Two equal arms raise the squeegee of a floor scrubber; 300 a year. Datum is the front pivot, x forward along the arm.

- Rear pivot at x −120. Both pivots are 12 mm shoulder screws with a 10 mm shoulder, in bronze bushes of 16 mm outside with one 1 mm flange.
- A cross tube, 30 mm outside, joins both arms at x −50 and brings in the lifting torque.
- Behind the rear pivot a swinging plate needs a stop, from 29 mm below to 11 mm above that pivot. At work, with the arm's rear 10° low, the arm may reach no more than 36 mm behind the pivot. Raised, with its rear 18° high, it must reach 40.5 mm.

Worst load: the actuator stalls on a jammed squeegee, with 275 N m in the tube for both arms. Water and detergent splash it.

The stop is the odd demand: the same arm must reach farther back when it is raised. A heel does that. Its round end is centred 16 mm behind and 11 mm below the rear pivot, with a radius of 22 mm. Tilting the arm turns the heel outward, from 35.9 mm of reach at work to 40.6 mm raised.

The rest is a flat bar with round ends, 44 mm wide, laser-cut from 8 mm S235. With the bush's flange, 8 mm leaves 1 mm of play on the shoulder. The bush holes are reamed to 16 mm; the tube is welded into a 30.3 mm hole.

The stall puts 275/0.12/2 = 1,150 N on each rear pivot. Beside the tube hole that bends the arm by 80 N m over 1,740 mm³, or 46 MPa. A 20 mm fillet eases the corner under the heel. Powder coat keeps the wet off.

The model, in build123d:

```python
"""Lift arm."""

from functools import cache
from build123d import *

PLATE = 8
BUSH_D = 16
LIFT_L = 120
LIFT_TUBE = (30, 3)
LIFT_TUBE_AT = 50
LIFT_HEEL = (16, 11)  # behind and below an arm's rear pivot: as the squeegee rises, the heels narrow its swing and keep it off the rear tyres
CUT = Mode.SUBTRACT


def holes(d, points=((0, 0),)):
    with Locations(*points):
        Circle(d / 2, mode=CUT)


@cache
def make_lift_arm():
    """x forward from its front pivot. Raised, its heel is the stop that the swinging plate meets."""
    (back, down), width = LIFT_HEEL, LIFT_TUBE[0] + 14
    with BuildPart() as piece:
        with BuildSketch() as outline:
            SlotCenterPoint((-LIFT_L / 2, 0), (0, 0), width)
            SlotCenterPoint((-LIFT_L - back / 2, -down / 2), (-LIFT_L, 0), width)
            fillet(outline.vertices().sort_by_distance((-LIFT_L, -width / 2, 0))[0], 20)
            holes(BUSH_D, [(0, 0), (-LIFT_L, 0)])
            holes(LIFT_TUBE[0] + 0.3, [(-LIFT_TUBE_AT, 0)])
        extrude(amount=PLATE)
    return piece.part


result = make_lift_arm()
```
